Each pole of our air circuit breaker has an arc chute that drops into its chamber from above. We need the lid that holds the chute down and lets the arc's gas out upward.

Datum is the front fixing point on the pole's centre line; a second lies 113 behind it. Both are holes in the case's flat top for 4.2 mm tapping screws. The chamber's mouth is 72 wide and runs from 8 to 106 behind the datum. The chute's two side walls each have two tabs, 16 long, 3 thick and 3 high, centred 32.5 off the centre line and 31 and 81 behind the datum. Twelve steel arc plates stand below, 6.4 apart, the first 18 behind the datum.

The next pole's lid is centred 95 away. The lid meets hot gas when 85 kA is broken, and must not conduct; the pressure is not known. 6,000 a year.

The lid is a flat plate of GPO-3 glass-polyester laminate, 3 thick. It insulates and stands up to arcs, and routing it from sheet needs no tool for 6,000 a year.

At 84 x 129 it laps the chamber's mouth by 6 at each side and about 15 at front and rear, so the chute cannot lift past it and gas has to take the vents. It also leaves 11 to the next pole's lid. The vents are eleven slots, 3 wide and 50 long, one over each gap between the arc plates. Together they open about 11 x 148 = 1,600 mm².

Four slots, 3.1 wide, take the tabs and keep the chute's walls upright. A router leaves round ends, so each slot has a straight part of 18 for the square tab of 16. The tabs end flush with the lid's top. Two 4.5 holes take the screws.

Whether 3 mm withstands the gas pressure is to be tested.

CAD program (build123d, mm):

```python
"""Chute lid. The datum, its front screw hole, lies at x = 0, y = 144; y runs to the rear, and the underside lies on z = 0."""

import math
from build123d import *

def polar(centre, radius, angle):
    return (centre[0] + radius * math.cos(math.radians(angle)), centre[1] + radius * math.sin(math.radians(angle)))


def heading(a, b):
    return math.degrees(math.atan2(b[1] - a[1], b[0] - a[0])) % 360


SIDES = (-1, 1)
CLEAR = {3: 3.4, 4: 4.5, 5: 5.5, 6: 6.6, 8: 9}
LAMINATE = 3
ARC_PLATES_Y = [162 + 6.4 * k for k in range(12)]
CHUTE_W = 31
LID_TABS_Y = (175, 225)
LID_SCREWS_Y = (144, 257)


def outline(points):
    """A face through corners (u, v) or (u, v, radius)."""
    corners = []
    for before, here, after in zip([points[-1], *points], points, [*points[1:], points[0]]):
        at, radius = Vector(*here[:2]), here[2] if len(here) > 2 else 0
        if radius:
            a, b = (Vector(*before[:2]) - at).normalized(), (Vector(*after[:2]) - at).normalized()
            half = math.acos(a.dot(b)) / 2
            run = radius / math.tan(half)
            corners.append([at + a * run, at + (a + b).normalized() * (radius / math.sin(half) - radius), at + b * run])
        else:
            corners.append([at])
    edges = []
    for corner, following in zip(corners, [*corners[1:], corners[0]]):
        if len(corner) == 3:
            edges.append(Edge.make_three_point_arc(*corner))
        if (following[0] - corner[-1]).length > 1e-6:
            edges.append(Edge.make_line(corner[-1], following[0]))
    return face_of(edges)


def face_of(edges):
    face = Face(Wire(edges))
    return face if face.normal_at().Z > 0 else -face


def rect(u0, u1, v0, v1, radius=0):
    return outline([(u0, v0, radius), (u1, v0, radius), (u1, v1, radius), (u0, v1, radius)])


def arm(a, radius_a, b, radius_b):
    """Two rounds and the tangents between them: a link, a lever or a slot."""
    way, flank = heading(a, b), math.degrees(math.acos((radius_a - radius_b) / math.dist(a, b)))
    near = [polar(a, radius_a, way + turn) for turn in (flank, 180, -flank)]
    far = [polar(b, radius_b, way + turn) for turn in (-flank, 0, flank)]
    return face_of([Edge.make_three_point_arc(*near), Edge.make_line(near[2], far[0]), Edge.make_three_point_arc(*far), Edge.make_line(far[2], near[0])])


def long_hole(a, b, width):
    return arm(a, width / 2, b, width / 2)


def holes(d, *centres):
    with Locations(*centres):
        Circle(d / 2, mode=Mode.SUBTRACT)


def cut(*faces):
    add(list(faces), mode=Mode.SUBTRACT)


def middle(pair):
    return sum(pair) / 2


def chute_vents():
    return [long_hole((-23.5, middle(ys)), (23.5, middle(ys)), 3) for ys in zip(ARC_PLATES_Y, ARC_PLATES_Y[1:])]


wall = CHUTE_W + LAMINATE / 2
with BuildPart() as lid:
    with BuildSketch():
        add(rect(-42, 42, LID_SCREWS_Y[0] - 8, LID_SCREWS_Y[1] + 8, 3))
        cut(*[long_hole((s * wall, y - 9), (s * wall, y + 9), LAMINATE + 0.1) for s in SIDES for y in LID_TABS_Y])
        cut(*chute_vents())
        holes(CLEAR[4], *[(0, y) for y in LID_SCREWS_Y])
    extrude(amount=LAMINATE)

result = lid.part
```
